- Covers the small circuit board that runs a robot's gripper, and carries its knob and button. Datum: middle of the box, base plate's top at z 0; +x right, +y rear.
- Floor piece: 75.6 x 55.6 x 3 mm, already screwed down. Its lugs take 2.9 mm tapping screws from the rear at x ±22, z 5.
- Board: top at z 10.6, right edge at x 21, with plugs on it. It gives off some heat.
- Potentiometer on top at (29, 0): M7 neck 6 mm long, body 16.5 across and 9 deep.
- Push button on the right side at y 13, z 15: M7 neck, 14 mm deep.
- Three leads from the potentiometer and two from the button plug into the board.
- Seven thin leads leave on the right at y -20, just above the floor piece.
- The robot's drum stands 35 mm ahead of the middle.
- Students handle it daily. 100 a year.

A plain hood does it: 80 x 60 x 32 mm with 2 mm walls, dropped over the floor piece with 0.2 mm a side. It stays 5 mm clear of the drum. I print it in PETG with its top on the bed, so it needs no support and the face that students see is smooth.

The height comes from the board's plugs and the wires that bend over above them: they have 19 mm under the top. The potentiometer's body hangs down to z 21, but beside the board. The 2 mm walls leave enough of the M7 necks for their nuts. Both holes are 7.3 mm.

The leads leave through a notch that is open at the bottom, 10 mm wide and 7 mm high above the floor piece. The cover can thus be lifted without unplugging them. The potentiometer's and the button's own leads still tie it to the board, so they must be about 100 mm long: the cover can then be laid beside the box while they are unplugged. Nine upright slots, 18 x 2 mm, let the heat out at the rear, where nothing is likely to fall in. The two screws are at the rear as well.

The part in OpenSCAD (millimetres):

```openscad
// Control box cover.

$fn = 96;

CLEAR = 3.2; // for a 2.9 screw
BOX_L = 80;
BOX_W = 60;
BOX_H = 32;
BOX_WALL = 2;
BOX_FLOOR = 3;
BOX_LUGS = [-22, 22];
BOX_LUG_Z = 5;
KNOB_AT = [29, 0];
BUTTON_AT = [13, 15];
BOX_NOTCH = [-20, 10, 7]; // y of the middle, width, height above the floor
BOX_CHAMFER = 0.8;

// rotations that point z that way
DOWN = [180, 0, 0];
LEFT = [0, -90, 0];
FORE = [90, 0, 0];

eps = 0.01;

module rounded_rectangle(l, w, r) {
    hull()
        for (x = [-1, 1], y = [-1, 1])
            translate([x * (l / 2 - r), y * (w / 2 - r)])
                circle(r);
}

module block(x0, x1, y0, y1, z0, z1) {
    translate([x0, y0, z0])
        cube([x1 - x0, y1 - y0, z1 - z0]);
}

module holes(d, depth, starts, way) {
    for (p = starts)
        translate(p)
            rotate(way)
                translate([0, 0, -eps])
                    cylinder(d = d, h = depth + 2 * eps);
}

module slot(length, width) {
    hull()
        for (y = [-1, 1])
            translate([0, y * (length - width) / 2])
                circle(d = width);
}

module shell() {
    difference() {
        hull() {
            linear_extrude(BOX_H - BOX_CHAMFER)
                rounded_rectangle(BOX_L, BOX_W, 3);
            linear_extrude(BOX_H)
                rounded_rectangle(BOX_L - 2 * BOX_CHAMFER, BOX_W - 2 * BOX_CHAMFER, 3 - BOX_CHAMFER);
        }
        translate([0, 0, -eps])
            linear_extrude(BOX_H - BOX_WALL + eps)
                rounded_rectangle(BOX_L - 2 * BOX_WALL, BOX_W - 2 * BOX_WALL, 1);
    }
}

module cover() {
    difference() {
        shell();
        holes(7.3, BOX_WALL, [[KNOB_AT[0], KNOB_AT[1], BOX_H]], DOWN);
        holes(7.3, BOX_WALL, [[BOX_L / 2, BUTTON_AT[0], BUTTON_AT[1]]], LEFT);
        block(BOX_L / 2 - BOX_WALL - eps, BOX_L / 2 + eps,
              BOX_NOTCH[0] - BOX_NOTCH[1] / 2, BOX_NOTCH[0] + BOX_NOTCH[1] / 2,
              -eps, BOX_FLOOR + BOX_NOTCH[2]);
        holes(CLEAR, BOX_WALL, [for (x = BOX_LUGS) [x, BOX_W / 2, BOX_LUG_Z]], FORE);
        // vents in the rear wall
        translate([0, BOX_W / 2 + eps, BOX_H / 2])
            rotate(FORE)
                linear_extrude(BOX_WALL + 2 * eps)
                    for (i = [-4:4])
                        translate([5 * i, 0])
                            slot(18, 2);
    }
}

cover();
```
